We need a bearer across each end of a laser cutter's bed. It carries the edges of the bed panels, and the ends of the supports under them.

Take the bed's end line as y = 0, with y positive towards the bed, and z from the floor. The bearer fits between two side tubes whose faces are 1584 apart. It stands on a cross tube, 50 wide and centred on y = 0, with its top at z = 665. Its own top must be at z = 725.

On top lie, from outside in: a cover sheet ending at y = -6.5, an upright rim bar 6 thick from y = -6 to 0, and the panels, which start between y = 0 and 6. All need something to lie on. A notched plate that holds the supports is welded to the bearer's inner face.

The bed takes 575 kg, spread; one sixth of it comes to each end. Slag and heat are near. Volume: 160 a year.

The height is given, 725 - 665 = 60 mm, and so is the length. Width and wall are mine to choose.

I take S235 tube, 40 x 60 x 3 mm, sawn to 1584 mm. Centred on the end line, and less its 6 mm corner radii, it gives 7.5 mm of flat under the cover sheet, 6 mm under the rim bar, and 8 to 14 mm under the panels. A narrower tube would take that from the panels or the cover.

One sixth of 575 kg is 940 N. Spread over the full length, with no help from the cross tube, it gives 186 N m, about 22 MPa and 0.9 mm of sag. On the cross tube it sags less still, so 3 mm of wall is enough.

Both ends are welded shut against the side tubes. A 4 mm hole in the middle of the underside lets the hot air out through the joint with the cross tube, which must not be welded all round.

The part in build123d (millimetres):

```python
"""Cross bearer, along x. The origin is the middle of the tube, on the bed's end line and 695 above the floor."""

from build123d import *

BLEED_D = 4  # lets the air out of a tube that is welded shut
BED_TUBE = 60
BED_WALL = 3
BEARER_W = 40
BED_CLEAR = 1584  # between the faces of the side tubes
UP = (0, 0, 1)
DOWN = (0, 0, -1)
LOW = (Align.CENTER, Align.CENTER, Align.MIN)
CUT = Mode.SUBTRACT


def facing(point, way, x=None):
    """A place whose z axis points along way."""
    return Plane(point, x_dir=x, z_dir=way).location


def drill(points, d, depth, way=DOWN, mode=CUT):
    with Locations(*[facing(p, way) for p in points]):
        Cylinder(d / 2, depth, align=LOW, mode=mode)


def rounded(w, h, r):
    with BuildSketch() as face:
        SlotOverall(max(w, h), min(w, h), rotation=90 * (h > w)) if 2 * r >= min(w, h) else RectangleRounded(w, h, r)
    return face.sketch


def tube(w, h, wall, length):
    """A cold-formed hollow section along x."""
    extrude(Plane.YZ * (rounded(w, h, 2 * wall) - rounded(w - 2 * wall, h - 2 * wall, wall)), length / 2, both=True)


w = BEARER_W
h = BED_TUBE
wall = BED_WALL
length = BED_CLEAR

with BuildPart() as part:
    tube(w, h, wall, length)
    drill([(0, 0, -h / 2)], BLEED_D, wall, UP)

result = part.part
```
